The lower half of the head on top of a trolling motor's shaft. It joins the power cord to the leads in the shaft, and the angler grabs it to pull up the motor.

Datum: the shell's foot z = 0 on the shaft's axis, x forward.

- Shaft: 28.6 mm tube from below, ending at z = 73, with a 5.2 mm cross hole along x at z = 65.5 for an M5 screw.
- Cord boot: 22 mm neck, 5 mm groove, at x = -84, z = 29, tilted 8°.
- Upper half: outline 296 x 116 mm, from x = -118 to 178. The seam is at z = 56.5 from the rear to x = -90, 71 at x = 0, 91 at 60 and 105 at 120. Four 4.2 mm tapping screws go up from below into its bosses, which end at z = 78 at x = -62, y = ±33, and at z = 112 at x = 116, y = ±24.
- At full depth the foot lands on a collar.

Load: 8 kg at 3 g, 240 N along the shaft. Sun and rain; 30,000 a year.

ASA stands the sun, and a 3 mm wall keeps the large shell stiff. The shaft enters a long sleeve up to z = 74.5. Its bore needs draft, which would leave the tube loose at the bottom, so four straight ribs centre the tube over the full length.

The cross screw carries the pull. Flat pads thicken the sleeve there to about 4 mm a side, and 240 N over 2 x 5 x 4 mm is only 6 MPa. The hole is drilled after moulding. It lies 6 mm above the low rear rim, so the drill comes in over the edge and the outer skin stays whole.

The hand, though, pulls about 135 mm ahead of the shaft, and 240 N x 135 mm is 32 Nm. With the web along y alone, little but the 3 mm floor round the sleeve's foot would pass this on, at some 60 MPa, and ASA yields at about 45. So the sleeve has a second web, along x: 2.2 mm thick, 100 mm long and up to z = 50, like the one along y. Its two roots, 47 mm high, take the 32 Nm at 20 MPa.

For the hand there is a hollow grip under the front, with finger steps 22 mm apart. The cord's hole has a pad inside, tilted 8° to suit the boot's groove. The seam screws sit in deep wells from below, so none of them opens the top to rain. Sleeve and wells are formed along the pull of the mould.

CAD program (CadQuery, mm):

```python
"""Head shell."""

from math import copysign, cos, radians, tan
import cadquery as cq

INCH = 25.4
SHAFT_D = 1.125 * INCH
HEAD_WALL = 3
HEAD_PLAN = [(-118, 0), (-112, 24), (-95, 43), (-68, 54), (-30, 58), (20, 56), (70, 50), (120, 43), (152, 35), (171, 20), (178, 0)]
HEAD_STATIONS = range(-150, 211, 30)
HEAD_SEAM = (56.5, 56.5, 56.5, 58, 63, 71, 80.5, 91, 100, 105, 106.5, 106.5, 106.5)
HEAD_WAIST = (48, 47, 45.5, 45, 48, 57, 68, 78, 87, 95, 98, 98.5, 98.5)
HEAD_CHINE = (41, 40, 38, 36, 35, 37, 48, 66, 77, 86, 90, 92, 93)
HEAD_KEEL = (37, 33.5, 30, 26, 23.5, 24, 34, 52, 63.5, 75, 82.5, 88, 91)
HEAD_SOCKET = [(0, 0), (27, 0, 6), (30.5, 8, 10), (33, 19, 20), (39, 27), (44, 48), (0, 48)]
HEAD_GRIP = [(84, 70), (100, 63.5), (112, 59, 5), (117, 71, 4), (134, 65, 5), (139, 77, 4), (157, 71, 6), (168, 89), (150, 96), (100, 86)]  # one with the shell
HEAD_SCREWS = [(-62, -33, 78), (-62, 33, 78), (116, -24, 112), (116, 24, 112)]  # x, y, and the height of the joint
SLEEVE_H, CROSS_BOLT_Z, CROSS_HOLE, CROSS_PAD = 74.5, 65.5, 5.2, 18.5  # the drill passes 6 mm over the shell's aft rim
BOOT_AT = (-84, 0, 29.2)
BOOT_TILT = 8
BOOT_NECK = 22


def outline(plane, corners):
    """A closed wire through corners (x, y, radius); the first corner is sharp."""
    points = [cq.Vector(*corner[:2]) for corner in corners]
    wire = plane.moveTo(*corners[0][:2])
    for a, b, c, corner in zip(points, points[1:], points[2:] + points[:1], corners[1:]):
        r = sum(corner[2:])
        u, v = (b - a).normalized(), (c - b).normalized()
        half = u.getAngle(v) / 2
        start, end = b - u * (r * tan(half)), b + v * (r * tan(half))
        wire = wire.lineTo(start.x, start.y)
        if r:
            wire = wire.threePointArc(b + (v - u).normalized() * (r * (1 / cos(half) - 1)), end)
    return wire.close()


def rib(length, width, z0, z1, draft, r=0):
    """A rectangle at z0 that narrows toward z1."""
    ends = []
    for z, inset in ((z0, 0), (z1, abs(z1 - z0) * tan(radians(draft)))):
        end = cq.Sketch().rect(length - 2 * inset, width - 2 * inset)
        if r:
            end = end.vertices().fillet(r - inset)
        ends.append(end.moved(cq.Location(cq.Vector(0, 0, z))))
    return cq.Workplane("XY").placeSketch(*ends).loft(ruled=True)


def rod(d, z0, z1, draft, at=(0, 0)):
    """A round of diameter d at z0 that narrows toward z1."""
    long = abs(z1 - z0)
    return cq.Workplane(obj=cq.Solid.makeCone(
        d / 2, d / 2 - long * tan(radians(draft)), long, cq.Vector(*at, z0), cq.Vector(0, 0, copysign(1, z1 - z0))))


def skin(rings):
    """A solid ruled from ring to ring; a ring is a list of edges, and the first and last are flat."""
    sides = [cq.Face.makeRuledSurface(a, b) for low, high in zip(rings, rings[1:]) for a, b in zip(low, high)]
    ends = [cq.Face.makeFromWires(cq.Wire.assembleEdges(ring)) for ring in (rings[0], rings[-1])]
    return cq.Solid.makeSolid(cq.Shell.makeShell([ends[0], *sides, ends[1]]))


def head_line(heights, x):
    """The height at x of one of the head's lines: a smooth curve through its stations."""
    k, t = divmod((x - HEAD_STATIONS.start) / HEAD_STATIONS.step, 1)
    a, b, c, d = heights[int(k) - 1:int(k) + 3]
    return b + t * (c - a + t * (2 * a - 5 * b + 4 * c - d + t * (3 * (b - c) + d - a))) / 2


def head_ring(inset, heights=None, lift=0):
    plan = cq.Edge.makeSpline(
        [cq.Vector(x, y) for x, y in HEAD_PLAN] + [cq.Vector(x, -y) for x, y in HEAD_PLAN[-2:0:-1]], periodic=True)
    points = [plan.positionAt(k / 48) + plan.tangentAt(k / 48).cross(cq.Vector(0, 0, 1)) * inset for k in range(48)]
    points = [p + cq.Vector(0, 0, lift + (head_line(heights, p.x) if heights else 0)) for p in points]
    ways = [(points[(k + 1) % 48] - points[k - 1]) * 0.5 for k in range(48)] * 2
    return [cq.Edge.makeSpline((points * 2)[a:b + 1], tangents=[ways[a], ways[b]], parameters=list(range(a, b + 1)), scale=False)
            for a, b in ((4, 21), (21, 27), (27, 44), (44, 52))]


def above(heights, lift=0):
    """All that lies over one of the head's lines."""
    return (
        cq.Workplane("XZ", origin=(0, 100, 0))
        .spline([(x, z + lift) for x, z in zip(HEAD_STATIONS, heights)])
        .lineTo(HEAD_STATIONS[-1], 200)
        .lineTo(HEAD_STATIONS[0], 200)
        .close()
        .extrude(200)
    )


def head_shell_body(wall=0):
    rings = [head_ring(wall - 0.3, None, 125), head_ring(wall - 0.3, HEAD_SEAM, 3), head_ring(wall + 0.8, HEAD_WAIST, 0.1 * wall),
             head_ring(wall * 0.9 + 4.5, HEAD_CHINE, 0.5 * wall), head_ring(wall * 0.5 + 20, HEAD_KEEL, wall - 2.5), head_ring(wall + 21, None, 5)]
    grip = cq.Solid.makeLoft(
        [outline(cq.Workplane("XZ", origin=(0, y, lift + 1.2 * wall)), HEAD_GRIP).val()
         for y, lift in ((-16, 12), (-9, 0), (9, 0), (16, 12))], True)
    socket = outline(
        cq.Workplane("XZ", origin=(0, 0, wall)), [(max(r - wall, 0), *rest) for r, *rest in HEAD_SOCKET]
    ).revolve(360, (0, 0, 0), (0, 1, 0))
    return (
        cq.Workplane(obj=skin(rings))
        .intersect(above(HEAD_KEEL, wall * 1.1))
        .union(cq.Workplane(obj=grip), clean=False)
        .union(socket, clean=False)
    )


drilled = True

sleeve = rod(SHAFT_D + 5.5, SLEEVE_H, 1, -0.6)
cross_pad = rib(2 * (CROSS_PAD - 0.1), 11, SLEEVE_H - 2, 1, -0.6, r=1)
web = rib(2.2, 100, 50, 1, -0.5)
pull_web = rib(100, 2.2, 50, 1, -0.5)  # the hand pulls ahead of the shaft
boot_seat = rod(34, 1, 4.8, 20).rotate((0, 0, 0), (0, 1, 0), BOOT_TILT).translate(BOOT_AT)

cavity = head_shell_body(HEAD_WALL)
for tool in (sleeve, cross_pad, web, pull_web, boot_seat):
    cavity = cavity.cut(tool, clean=False)

shell = head_shell_body().cut(above(HEAD_SEAM)).cut(cavity).union(sleeve).union(cross_pad)

boss_limit = head_shell_body(1)
for x, y, z in HEAD_SCREWS:
    shell = shell.union(rod(14, z, 20, -0.7, (x, y)).intersect(boss_limit))
for x, y, z in HEAD_SCREWS:
    shell = shell.cut(rod(9, z - HEAD_WALL, 15, -0.7, (x, y)))
    shell = shell.cut(cq.Workplane("XY", origin=(x, y, z - HEAD_WALL)).circle(4.6 / 2).extrude(HEAD_WALL))

shell = shell.cut(rod(SHAFT_D + 0.1, SLEEVE_H, 0, -0.5))
shell = shell.cut(cq.Workplane("XY", origin=(BOOT_AT[0], BOOT_AT[1], 20)).circle((BOOT_NECK + 0.4) / 2).extrude(20))

# ribs that centre the shaft
shell = shell.union(
    cq.Workplane("XY")
    .polarArray(SHAFT_D / 2 + (0.03 + 2) / 2, 45, 360, 4)
    .rect(2 - 0.03, 1.6)
    .extrude(SLEEVE_H)
)
if drilled:
    shell = shell.cut(cq.Workplane("YZ", origin=(-22, 0, CROSS_BOLT_Z)).circle(CROSS_HOLE / 2).extrude(44))

result = shell
```
